An air actuator adds up the force of three pistons that stand on one another. This is the second. Measure from its disc's underside with the valve shut.

- Bore 23.5 mm. A fixed divider ends 0.6 mm below the disc.
- It stands on the end of a 6.9 mm rod, which has a 2 mm air hole and a slot.
- Above, a second divider lies from 4.8 to 8.4 mm. Its 7 mm hole is tapered up to 5.6 mm and must be sealed round this part.
- The third piston rests on this one at 9.0 mm; air arrives through a 2.5 mm hole in its centre.
- Air must pass on to the rod below, and also reach the underside of the third piston.
- Stroke 0.6 mm up; pilot air up to 6.2 bar; up to 590 N passes to the third piston.
- O-rings of 1.6 mm cord; greased; -10 to 60 C.
- Yearly need: 5,000.

Since the pistons only push on one another, this one needs no joint: a disc below, a rod above, and flat ends. It is turned from 6061-T6, with disc, rod and grooves in one chucking, and anodised.

The disc is 23.4 mm across and 3.6 mm thick, enough for a 2 mm O-ring groove with 0.8 mm on each side. The rod is 6.9 mm across and ends at 9.0 mm. Its groove, centred at 6.7 mm, moves between 5.7 and 8.3 mm, so the ring stays in the straight part of the divider's hole.

A 2 mm hole right through hands the air down. A slot across the rod's end, 1.5 mm wide and 0.6 mm deep, lets some out below the third piston although the faces touch. At the groove the rod keeps 10.2 mm2, so 590 N makes 58 MPa.

The model, in build123d:

```python
"""Middle piston."""

from build123d import *

LIFT = 0.6  # the stroke
PLAY = 0.1  # on the diameter, off whatever slides
EDGE, ARRIS = 0.3, 0.1  # broken edges, and those that must keep their face
GLAND = 1.44
GROOVE_W = 2
ROD_BORE = 7
MIDDLE_BORE = 23.5
ROD_D = ROD_BORE - PLAY
PISTON_T, DIVIDER_T = 3.6, 3.6
PISTON_GAP, HEADROOM = 0.6, LIFT + 0.6  # under and over each disc when shut, so that none rests on a divider
STAGE = PISTON_GAP + PISTON_T + HEADROOM + DIVIDER_T
DIVIDER_SEAL = 6.7
LOWER_AIR_D = 2
AIR_SLOT_W = 1.5  # across a rod's end, lets the air out under the next piston
UP = (Align.CENTER, Align.CENTER, Align.MIN)
CUT = Mode.SUBTRACT


def disc(d, low, high, mode=Mode.ADD):
    with Locations((0, 0, low)):
        Cylinder(d / 2, high - low, align=UP, mode=mode)


def rim(piece, d, z):
    """The circular edges of diameter d at height z."""
    return [e for e in piece.edges().filter_by(GeomType.CIRCLE) if abs(2 * e.radius - d) < 1e-3 and abs(e.arc_center.Z - z) < 1e-3]


def o_ring_groove(bore, z):
    disc(bore, z - GROOVE_W / 2, z + GROOVE_W / 2, CUT)
    disc(bore - 2 * GLAND, z - GROOVE_W / 2, z + GROOVE_W / 2)


def stage_piston(bore):
    """A disc, and the rod that reaches through the divider to the next piston."""
    d = bore - PLAY
    with BuildPart(mode=Mode.PRIVATE) as piston:
        disc(d, 0, PISTON_T)
        disc(ROD_D, PISTON_T, STAGE)
        chamfer(rim(piston, d, 0) + rim(piston, d, PISTON_T), ARRIS)
        chamfer(rim(piston, ROD_D, STAGE), EDGE)
        o_ring_groove(bore, PISTON_T / 2)
        o_ring_groove(ROD_BORE, DIVIDER_SEAL)
        with Locations((0, 0, STAGE - PISTON_GAP)):
            Box(ROD_BORE, AIR_SLOT_W, PISTON_GAP, align=UP, mode=CUT)
    return piston.part


with BuildPart() as piston:
    add(stage_piston(MIDDLE_BORE))
    Hole(LOWER_AIR_D / 2)

result = piston.part
```
